This is the top cover of a 60 g four-rotor camera drone, 50,000 a year; the datum is the floor under its centre, z up, nose towards -y. It closes at z = 18 on an ABS lower half with a 27 mm wide fuselage (y = -35 to 28), diagonal arms with guide tabs up to z = 19.8, and pods of radius 7.5 at (±39, ±39), each holding a motor of 8.5 diameter whose face is at z = 26, loses 1.3 W and pushes up with 0.3 N. Tapping screws of 1.4 rise from below, to z = 20.8 at (±15.5, ±17.8) through ears topped at z = 17.7, and to z = 21.1 at 9.2 inboard of each motor; a visor fills the nose, a battery 20.4 wide and topped at z = 21 leaves by the tail against a thumb's hold, a warm circuit board lies at z = 23, blades sweep above z = 29.7, and the arms at (-39, 39) and (39, -39) need marking.

The cover carries little, so it is a 1 mm ABS skin, injection moulded, with everything formed in one pull along z.

Each pod cap ends in a 1 mm wall on the motor's face. Its 6.4 mm eye passes the shaft and still overlaps the can by 1 mm all round, which holds it against the thrust. Four ribs at 8.45 mm grip the top 4 mm of the can and leave air between them. Three windows at the rim of each cap let the wash in to cool it.

The body bosses reach down past the seam to z = 17.7, so they clamp the ears directly. All eight screws get about 3 mm of thread.

The canopy's crown stays at 29.3, under the blades. An oval dish near the tail gives the thumb its hold, two 1 mm slits at each side of the waist vent the board, and a 0.3 mm pip marks each of the two arms.

The model, in build123d:

```python
"""Upper shell."""

import functools
import math
from bisect import bisect
from itertools import accumulate
from build123d import *

ROTOR_BASE = 78
ARM_REACH = ROTOR_BASE / math.sqrt(2)
HEIGHT = 35
PARTING = 18  # seam between the upper and the lower mouldings
WALL = 1.0
RIB = 0.9
DRAFT = 1.0
RIB_DRAFT = 0.5
PLAY = 0.2  # between mouldings that slide or nest
LEAD_IN = 0.3
UP, DOWN = 1, -1
PAST_HULL = 17  # half width at which ribs and profiles have passed through the fuselage's wall
HULL = [(-37.5, 8.1, 6.7, 22.0, 23.8, 11.4), (-35, 9.7, 8.1, 22.6, 25.2, 9.8), (-32, 11.4, 9.6, 23.0, 26.5, 8.0), (-27.5, 12.9, 10.8, 23.2, 27.7, 6.0),
        (-22, 13.4, 11.5, 23.1, 28.5, 4.7), (-14, 13.5, 12.0, 22.9, 29.1, 4.1), (0, 13.5, 12.4, 22.7, 29.3, 4.0), (14, 13.5, 11.7, 23.2, 28.9, 4.1),
        (22, 13.4, 10.9, 23.6, 28.3, 4.6), (28, 12.8, 10.0, 23.8, 27.3, 5.7), (31.5, 11.7, 9.0, 23.6, 26.9, 6.7), (33.7, 10.2, 7.7, 23.3, 26.5, 7.7),
        (35.2, 8.0, 5.9, 23.0, 26.0, 8.7), (36.2, 5.8, 4.2, 22.8, 25.5, 9.5)]
SHOULDER_ANGLE, FLANK_ANGLE = 30, 62  # below and above the crease at the canopy's foot
BELLY_FULLNESS, HULL_DRAFT = 4.0, 2.5
NOSE = -35
SEAM = 28
TAIL_DECK = 26.2  # flat top of the thumb scoop and of the battery's cap
SCOOP_Y, SCOOP_R, SCOOP_ANGLE = 25.5, 6, 33
DIMPLE, DIMPLE_Y, DIMPLE_Z = (13, 3.8), 26.3, 29.85  # oval thumb dish in the scoop: half axes and middle of the ellipsoid that hollows it
SLIT_X, SLIT_PITCH, SLIT_W, SLIT_FLOOR = 13.3, 5.5, 1.0, 19.2  # two vents at each side of the waist
ARM_HALF, ARM_TAPER, ARM_END = 5.0, 0.024, 50  # half width, carried on to the middle of the craft
WAIST_R = 23.5
ARMPIT_S, ARMPIT_R, ARMPIT_END = 26, 2.8, (12.2, 26.7)
ARM_SHOULDER = {UP: (2.3, 4.0), DOWN: (2.0, 3.0)}  # rounding: across, high
PIP_D = 1.4
PIP_H = 0.3
ARM_PIP_X = -20
POD_TOP = 27
POD_BOTTOM = 14.6
POD = {UP: [(PARTING, 7.5, 14.0, 2.9), (20, 7.35, 13.0, 2.85), (22, 7.0, 11.1, 2.8), (24.5, 6.4, 8.6, 2.7), (POD_TOP, 5.5, 6.5, 2.6)],
       DOWN: [(PARTING, 7.5, 14.0, 2.9), (16.3, 7.4, 13.9, 2.8), (POD_BOTTOM, 7.0, 13.5, 2.6)]}
POD_EDGE_R, POD_EYE = 0.8, 6.4
AIR_ANGLES, AIR_W = (-90, 0, 90), 3.8  # the rotor's wash enters by three windows in the cap, passes the can and leaves by three slots in the leg
WINDOW_TOP = 21.5
MOTOR_D = 8.5
GRIP_D = MOTOR_D - 0.05
CAP_GRIP_Z = 22
COLLAR_SEAT = 1.5
BODY_SCREW_L = 5
POD_SCREW_L = 8
PILOT_D = 1.1
TIP_ROOM = 0.5
BOSS_D = 3.2
POD_SCREW_X = -9.2
POD_SCREW_Z = POD_BOTTOM - COLLAR_SEAT
BODY_SCREW_X = 15.5
BODY_SCREW_Y = 17.8
BODY_SCREW_Z = 15.8
BODY_SEAT = BODY_SCREW_Z + WALL
VISOR_BACK = -32.4
VISOR_RIB_X, VISOR_RIB_Y = 8.0, VISOR_BACK + RIB / 2 + 0.05
CELL = (18, 44, 8)
CELL_SWELL = 0.7
TAPE = (12, 30, 0.2)
CASE_HALF = 10.2
CASE_BOTTOM = 10.2
CASE_WALL = 0.95
CELL_Z = CASE_BOTTOM + CASE_WALL + TAPE[2]
CASE_TOP = CELL_Z + CELL[2] + CELL_SWELL + CASE_WALL
CASE_EDGE_R = {UP: 2.0, DOWN: 0.8}
BAY_REAR = SEAM - WALL - 0.3
EAR_TOP = BODY_SEAT + RIB
ARM_ANGLES = (45, 135, 225, 315)  # rear left, rear right, front right, front left
ARMS = [Rot(0, 0, angle) * Pos(ARM_REACH, 0) for angle in ARM_ANGLES]
CORNERS = ((1, 1), (-1, 1), (-1, -1), (1, -1))  # in the order of ARMS
BODY_SCREWS = [(sx * BODY_SCREW_X, sy * BODY_SCREW_Y) for sx, sy in CORNERS]


def slope(degrees):
    return math.tan(math.radians(degrees))


def outline(corners, inset=0.0):
    """A face through anticlockwise corners (x, y, radius), with all its edges moved in by inset."""
    points, bends = [Vector(x, y) for x, y, _ in corners], []
    for k, (here, (_, _, radius)) in enumerate(zip(points, corners)):
        a, b = (here - points[k - 1]).normalized(), (points[(k + 1) % len(points)] - here).normalized()
        turn = math.atan2(a.cross(b).Z, a.dot(b))
        corner = here + Vector(-a.Y - b.Y, a.X + b.X) * (inset / (1 + a.dot(b)))
        run = (radius - inset * math.copysign(1, turn)) * abs(math.tan(turn / 2)) if radius else 0
        bends.append((corner - a * run, a, corner + b * run, run))
    edges = []
    for (start, way, end, run), following in zip(bends, bends[1:] + bends[:1]):
        edges += [Edge.make_tangent_arc(start, way, end)] if run else []
        edges.append(Edge.make_line(end, following[0]))
    return Face(Wire(edges))


def drop(z, radius, reach, tail):
    """A drop-shaped face at height z: round about the z axis, drawn out to a rounded tail at x = -reach."""
    centre = tail - reach
    sine = (radius - tail) / -centre
    cosine = math.sqrt(1 - sine * sine)
    head = [(-radius * sine, side * radius * cosine, z) for side in (-1, 1)]
    tip = [(centre - tail * sine, side * tail * cosine, z) for side in (1, -1)]
    return Face(Wire([Edge.make_three_point_arc(head[0], (radius, 0, z), head[1]), Edge.make_line(head[1], tip[0]),
                      Edge.make_three_point_arc(tip[0], (-reach, 0, z), tip[1]), Edge.make_line(tip[1], head[0])]))


def faired(rows, count, sizes=3):
    """count rows at even steps, on curves that pass through the given rows and never overshoot them."""
    steps = [math.hypot(b[0] - a[0], max(abs(v - u) for u, v in zip(a[1:sizes + 1], b[1:sizes + 1]))) for a, b in zip(rows, rows[1:])]
    rates = [[(v - u) / step for u, v in zip(a, b)] for a, b, step in zip(rows, rows[1:], steps)]
    slopes = [rates[0], *([2 * p * q / (p + q) if p * q > 0 else 0 for p, q in zip(a, b)] for a, b in zip(rates, rates[1:])), rates[-1]]
    run, out = [0, *accumulate(steps)], []
    for i in range(count):
        s = run[-1] * i / (count - 1)
        k = min(bisect(run, s), len(steps)) - 1
        t, h = (s - run[k]) / steps[k], steps[k]
        out.append([(1 + 2 * t) * (1 - t) ** 2 * a + t * (1 - t) ** 2 * h * p + t * t * (3 - 2 * t) * b + t * t * (t - 1) * h * q
                    for a, b, p, q in zip(rows[k], rows[k + 1], slopes[k], slopes[k + 1])])
    return out


def thinned(rows, wall, ways):
    """Rows of the surface that lies a wall further in; ways tells for each size whether it then shrinks or grows."""
    out = []
    for k, row in enumerate(rows):
        a, b = rows[max(k - 1, 0)], rows[min(k + 1, len(rows) - 1)]
        out.append([row[0], *(row[i] + way * wall * math.hypot(1, (b[i] - a[i]) / (b[0] - a[0])) for i, way in enumerate(ways, 1))])
    return out


def canopy_section(y, half, foot, foot_z, crown, _):
    """The fuselage above the seam: two shoulders, and the canopy's arch between them."""
    edge, rise = half - (foot_z - PARTING) * slope(HULL_DRAFT), crown - foot_z
    shoulder = [(half, PARTING), (edge, foot_z - (edge - foot) * slope(SHOULDER_ANGLE)), (foot, foot_z)]
    flank = foot - rise / slope(FLANK_ANGLE)
    arch = [(foot, foot_z), (flank, crown), (0.6 * flank, crown + 0.1 * rise)]
    other_side = lambda points: [(-x, z) for x, z in points[::-1]]
    return [Edge.make_bezier(*((x, y, z) for x, z in points)) for points in (shoulder, arch + other_side(arch), other_side(shoulder))]


def belly_section(y, half, *heights):
    """The fuselage below the seam: a full superellipse that leans in by the draft."""
    power, depth = 2 / BELLY_FULLNESS, PARTING - heights[-1]
    lean, fine = slope(HULL_DRAFT) * depth, []
    for k in range(401):
        down, out = math.sin(k * math.pi / 400) ** power if 0 < k < 400 else 0, math.cos(k * math.pi / 400)
        fine.append(Vector((half - lean * down) * math.copysign(abs(out) ** power, out), y, PARTING - depth * down))
    run = [0, *accumulate((b - a).length for a, b in zip(fine, fine[1:]))]
    spots = [(bisect(run, s := run[-1] * k / 12) - 1, s) for k in range(1, 12)]
    points = [fine[0], *(fine[i] + (fine[i + 1] - fine[i]) * ((s - run[i]) / (run[i + 1] - run[i])) for i, s in spots), fine[-1]]
    ways = [Vector(-lean, 0, way * depth).normalized() * (run[-1] / 12) for way in (-1, 1)]
    return [Edge.make_spline(points, ways, parameters=list(range(13)), scale=False)]


def hull_rows(wall):
    return faired(thinned(HULL, wall, (-1, -0.8, -0.7, -1, 1)), 30, sizes=5)


@functools.cache
def hull(side, wall=0.0):
    """The upper or lower half of the fuselage from visor to battery cap, or the room a wall further in."""
    section = canopy_section if side == UP else belly_section
    return Solid.make_loft([Wire([*section(y, half, *rest), Edge.make_line((-half, y, PARTING), (half, y, PARTING))]) for y, half, *rest in hull_rows(wall)])


def across(corners, inset=0.0):
    """A side profile (y, z, radius), drawn through the whole width of the fuselage."""
    return Solid.extrude(Plane.YZ.offset(-PAST_HULL) * outline(corners, inset), (2 * PAST_HULL, 0, 0))


def shell_profile(wall):
    """The shells from the side: open at the nose, with the thumb scoop and the drafted rear wall."""
    nose, above = NOSE - 2.5 * wall, HEIGHT - 3
    return across([(nose, 0, 0), (SEAM - PARTING * slope(DRAFT), 0, 0), (SEAM, PARTING, 0), (SEAM - (TAIL_DECK - PARTING) * slope(DRAFT), TAIL_DECK, 0),
                   (SCOOP_Y, TAIL_DECK, SCOOP_R - 2 * wall), (SCOOP_Y - (above - TAIL_DECK) / slope(SCOOP_ANGLE), above, 0), (nose, above, 0)], wall)


def web_corners():
    """The X of the four arms in plan, with the waist between them; its ends lie inside the fuselage and the pods."""
    def on_edge(s, side):
        return tuple(Vector(s, side * (ARM_HALF - ARM_TAPER * s)).rotate(Axis.Z, 45))[:2]
    quarter = [(*on_edge(ARM_END, -1), 0), (*on_edge(ARM_END, 1), 0), (*on_edge(ARMPIT_S, 1), ARMPIT_R), (*ARMPIT_END, 0)]
    half = [(*on_edge(ARM_HALF / (1 + ARM_TAPER), -1), WAIST_R), *quarter, *((-x, y, r) for x, y, r in quarter[::-1])]
    return half + [(-x, -y, r) for x, y, r in half]


@functools.cache
def web(side, wall=0.0):
    """The arms and the waist above or below the seam, with round shoulders."""
    wide, high = (size - wall for size in ARM_SHOULDER[side])
    last, sections = math.radians(80), []
    for k in range(6):
        rise = high * math.sin(last * k / 5) / math.sin(last)
        inset = wall + wide * (1 - math.cos(last * k / 5)) + rise * slope(3)
        sections.append((Pos(0, 0, PARTING + side * rise) * outline(web_corners(), inset)).outer_wire())
    return Solid.make_loft(sections)


@functools.cache
def pod(side, wall=0.0):
    """The motor pod's cap or its bowl, or the room a wall further in."""
    end = POD[side][-1][0] - side * wall
    with BuildPart() as body:
        loft([drop(*row) for row in faired(thinned(POD[side], wall, (-1, -1, -1)), 6)])
        if wall:
            split(bisect_by=Plane.XY.offset(end), keep=Keep.BOTTOM if side == UP else Keep.TOP)
        else:
            fillet(body.edges().group_by(Axis.Z)[-1 if side == UP else 0], POD_EDGE_R)
    return body.part


@functools.cache
def airframe(side, wall=0.0):
    """One half of fuselage, arms and pods as a solid, or the room a wall further in."""
    with BuildPart() as body:
        add(hull(side, wall))
        add(shell_profile(wall), mode=Mode.INTERSECT)
        add(web(side, wall))
        with Locations(*ARMS):
            add(pod(side, wall))
    return body.part


def rectangle(x0, x1, y0, y1, radius=0.0):
    return [(x0, y0, radius), (x1, y0, radius), (x1, y1, radius), (x0, y1, radius)]


def block(corners, z_from, z_to, degrees, inset=0.0):
    """A drafted block on an outline: it grows by the angle on its way from the first height to the second."""
    grown = abs(z_to - z_from) * slope(degrees)
    return Solid.make_loft([(Pos(0, 0, z) * outline(corners, d)).outer_wire() for z, d in ((z_from, inset), (z_to, inset - grown))], ruled=True)


def stepped(*levels):
    """A solid through outlines at several heights, as (z, corners), with flat faces between them."""
    return Solid.make_loft([(Pos(0, 0, z) * outline(corners)).outer_wire() for z, corners in levels], ruled=True)


def can_rib(*edge):
    """A radial rib whose inner edge passes through (radius, z), from its free end to its root."""
    half = lambda z: RIB / 2 + abs(z - edge[0][1]) * slope(RIB_DRAFT)
    return stepped(*((z, rectangle(radius, MOTOR_D, -half(z), half(z))) for radius, z in edge))


def visor_ribs(side):
    """Two cross ribs that bear on the visor's back, with a lead-in at the seam."""
    front, rear, deep = VISOR_RIB_Y - RIB / 2, VISOR_RIB_Y + RIB / 2, 11
    grown = deep * slope(RIB_DRAFT)
    return [stepped((PARTING, rectangle(x0, x1, front + LEAD_IN, rear)), (PARTING + side, rectangle(x0, x1, front, rear + grown / deep)),
                    (PARTING + side * deep, rectangle(x0 - grown, x1 + grown, front - grown, rear + grown)))
            for x0, x1 in ((VISOR_RIB_X, PAST_HULL), (-PAST_HULL, -VISOR_RIB_X))]


def boss(x, y, z_from, z_to, diameter=BOSS_D):
    """A boss from its free end to its root."""
    length = abs(z_to - z_from)
    return Solid.make_cone(diameter / 2, diameter / 2 + length * slope(DRAFT), length, Plane((x, y, z_from), z_dir=(0, 0, z_to - z_from)))


def pilot(x, y, z_from, z_to):
    """The cored hole for a tapping screw, from its mouth to its floor."""
    length = abs(z_to - z_from)
    return Solid.make_cone(PILOT_D / 2, PILOT_D / 2 - length * slope(DRAFT), length, Plane((x, y, z_from), z_dir=(0, 0, z_to - z_from)))


def bay_mouth(side):
    """The battery's way through the rear wall."""
    half, end = CASE_HALF + PLAY, CASE_TOP + PLAY if side == UP else CASE_BOTTOM
    far = half - abs(end - PARTING) * slope(RIB_DRAFT)
    corners = [(half, PARTING - side, 0), (far, end, CASE_EDGE_R[side]), (-far, end, CASE_EDGE_R[side]), (-half, PARTING - side, 0)]
    return Solid.extrude(Plane.XZ.offset(WALL - BAY_REAR) * outline(corners), (0, 4 * WALL, 0))


def cap_windows():
    window = block(rectangle(MOTOR_D / 2 + 1, MOTOR_D, -AIR_W / 2, AIR_W / 2), WINDOW_TOP, PARTING - 1, 3)
    return [arm * Rot(0, 0, angle) * window for arm in ARMS for angle in AIR_ANGLES]


def thumb_dish(wall=0.0):
    with BuildPart() as dish:
        with BuildSketch(Plane.XZ):
            Ellipse(*(size + wall for size in DIMPLE))
            split(bisect_by=Plane.XZ, keep=Keep.BOTTOM)
        revolve(axis=Axis.X)
    return Pos(0, DIMPLE_Y, DIMPLE_Z) * dish.part


def waist_slits():
    return [block(rectangle(x0, x1, y - SLIT_W / 2, y + SLIT_W / 2), SLIT_FLOOR, TAIL_DECK, DRAFT)
            for x0, x1 in ((SLIT_X, PAST_HULL), (-PAST_HULL, -SLIT_X)) for y in (-SLIT_PITCH / 2, SLIT_PITCH / 2)]


POD_SCREWS = [tuple((arm * Pos(POD_SCREW_X, 0)).position)[:2] for arm in ARMS]


@functools.cache
def make_upper_shell():
    bosses = [boss(x, y, EAR_TOP, HEIGHT) for x, y in BODY_SCREWS]
    grip = can_rib((MOTOR_D / 2 + 2 * LEAD_IN, CAP_GRIP_Z - 1.5), (GRIP_D / 2, CAP_GRIP_Z), (GRIP_D / 2, POD_TOP))
    with BuildPart() as room:
        add(airframe(UP, WALL))
        add(thumb_dish(WALL), mode=Mode.SUBTRACT)
        add(visor_ribs(UP), mode=Mode.SUBTRACT)
        with Locations(*ARMS), PolarLocations(0, 4, 45):
            add(grip, mode=Mode.SUBTRACT)
        add(bosses + [boss(x, y, PARTING, HEIGHT) for x, y in POD_SCREWS], mode=Mode.SUBTRACT)
    with BuildPart() as shell:
        add(airframe(UP))
        add(thumb_dish(), mode=Mode.SUBTRACT)
        add(room.part, mode=Mode.SUBTRACT)
        add(bay_mouth(UP), mode=Mode.SUBTRACT)
        add(waist_slits(), mode=Mode.SUBTRACT)
        add(cap_windows(), mode=Mode.SUBTRACT)
        with Locations(*[arm * Pos(0, 0, POD_TOP) for arm in ARMS]):
            Cylinder(POD_EYE / 2, 3 * WALL, mode=Mode.SUBTRACT)
        with Locations(*[arm * Pos(ARM_PIP_X, 0, PARTING + ARM_SHOULDER[UP][1]) for arm in ARMS[1::2]]):
            Cylinder(PIP_D / 2, 2 * PIP_H)
        add([one.split(Plane.XY.offset(PARTING), Keep.BOTTOM) for one in bosses])  # the body bosses reach down onto the bay's ears
        add([pilot(x, y, EAR_TOP, BODY_SCREW_Z + BODY_SCREW_L + TIP_ROOM) for x, y in BODY_SCREWS], mode=Mode.SUBTRACT)
        add([pilot(x, y, PARTING, POD_SCREW_Z + POD_SCREW_L + TIP_ROOM) for x, y in POD_SCREWS], mode=Mode.SUBTRACT)
    return shell.part


result = make_upper_shell()
```
